We need a connection point inside the 2 mm steel end wall of an outdoor box, where a fault to the case returns to the ground bar: 25 kA for 0.2 s.

A copper link, 40 mm wide and 5 mm thick, lies flat on it. An M12 × 20 bolt holds the link, over a conical washer 3.1 mm high, at 70 N m. Measured from the wall's inside face, the link's other bolt has its axis at 48 mm, with a 29 mm washer round it. The link will be made to suit your height, and its bend needs 5 mm inside.

The wall may not be pierced, and is painted after welding. One per box, 800 a year.

The weld to the wall is the narrow place in this path. Steel needs 25,000 × √0.2 / 58 = 193 mm² for such a fault. A 2 mm fillet round a 45 mm disc has about 198 mm² in its throat, so the diameter follows from that. I turn the boss from S355 bar, which welds to the wall without trouble.

It is 16 mm high. The bolt enters 20 − 5 − 3.1 = 11.9 mm, about one diameter of thread, and its tip stays 4 mm off the wall. With the link on it, the boss takes 21 of the 48 mm, which leaves room for the bend and the other washer.

The M12 thread runs right through the boss, and the unpierced wall closes it. The foot is recessed 1 mm inside 38 mm, so the boss sits on its rim, where the weld runs. Face and thread are masked from the paint and greased.

CAD program (build123d, mm):

```python
"""Ground boss. Tapped M12 and welded to the end wall by its rim, without piercing it; its face and thread are masked from the paint, and greased."""

from build123d import *

WELD_RING_H = 1
BAR_STUD_D = 12
BOSS_D, BOSS_H, BOSS_RECESS_D = 45, 16, 38  # its weld, 198 mm2 in the throat, bears 25 kA for 0.2 s
UP = (Align.CENTER, Align.CENTER, Align.MIN)

with BuildPart() as boss:
    Cylinder(BOSS_D / 2, BOSS_H, align=UP)
    Cylinder(BOSS_RECESS_D / 2, WELD_RING_H, align=UP, mode=Mode.SUBTRACT)
    Hole(BAR_STUD_D / 2)

result = boss.part
```
